- The flange on which a robot's soft, air-driven arm is mounted. It also passes air into the arm.
- Datum: the arm's axis, angles from x.
- Behind: six spacers, 10 mm across, on a 61 mm circle from 30 degrees, with M5 screws through them into the roll shaft.
- In front: the arm's first plate, 108 mm across and 10 mm thick. It has clearance holes for M5 x 16 screws on a 98 mm circle, six from 90 degrees. Three rubber seals in it press on this part's face, each round about 650 mm² of air.
- Air at 8.3 bar enters at three points, 16 mm from the axis at 90, 210 and 330 degrees, from stems with M5 threads.
- Hoses pass the centre in a 16.5 mm rubber bush.
- Bending up to 40 N m.
- Outdoors, five a year.

Two screw circles meet in this plate, and its front face is also a sealing face, so nothing may stand proud of it. The six screws toward the shaft are therefore countersunk flush.

Bending of 40 N m pulls the worst of them with 4 × 40 / (6 × 0.061) = 437 N, which is little for an M5. The arm's own screws, on the wider circle, see less of it, 4 × 40 / (6 × 0.098) = 272 N, but they also hold the two plates together against the air: 3 × 650 mm² × 0.83 N/mm² / 6 = 270 N each. Their 542 N is still little for an M5. They reach 6 mm past the arm's first plate, and I make this plate 6 mm thick to use all of that thread.

It is a disc of 6061, laser-cut to the arm's 108 mm, then drilled, tapped and countersunk. The three air inlets are tapped M5 right through. The stems screw in from behind, and the air leaves directly into the arm's channels without any further fitting. The centre hole is 16.2 mm, so the rubber bush is squeezed slightly and stays put. Tumbling takes off the burrs before anodising.

The model, in CadQuery:

```python
"""Neck plate."""

import cadquery as cq

NECK_T, NECK_SCREWS = 6, (61, 6, 30)  # circle, count and first angle: they lie outside the seals
INLET_R, INLET_ANGLE = 16, 90
STATIONS = {  # the doubled plates at each section's root: diameter, centre hole, screw circle, screws
    "Base": dict(d=108, hole=16, pcd=98, screws=6),
}

station = STATIONS["Base"]
play = 0.2
pcd, count, start = NECK_SCREWS

plate = (
    cq.Workplane("XY")
    .circle(station["d"] / 2)
    .circle((station["hole"] + play) / 2)
    .extrude(NECK_T)
    .faces(">Z")
    .workplane(origin=(0, 0, NECK_T))
    .polarArray(station["pcd"] / 2, INLET_ANGLE, 360, station["screws"])
    .hole(5)
    .polarArray(INLET_R, INLET_ANGLE, 360, 3)
    .hole(5)
    .polarArray(pcd / 2, start, 360, count)
    .cskHole(5.5, 11.2, 90)
)

result = plate
```
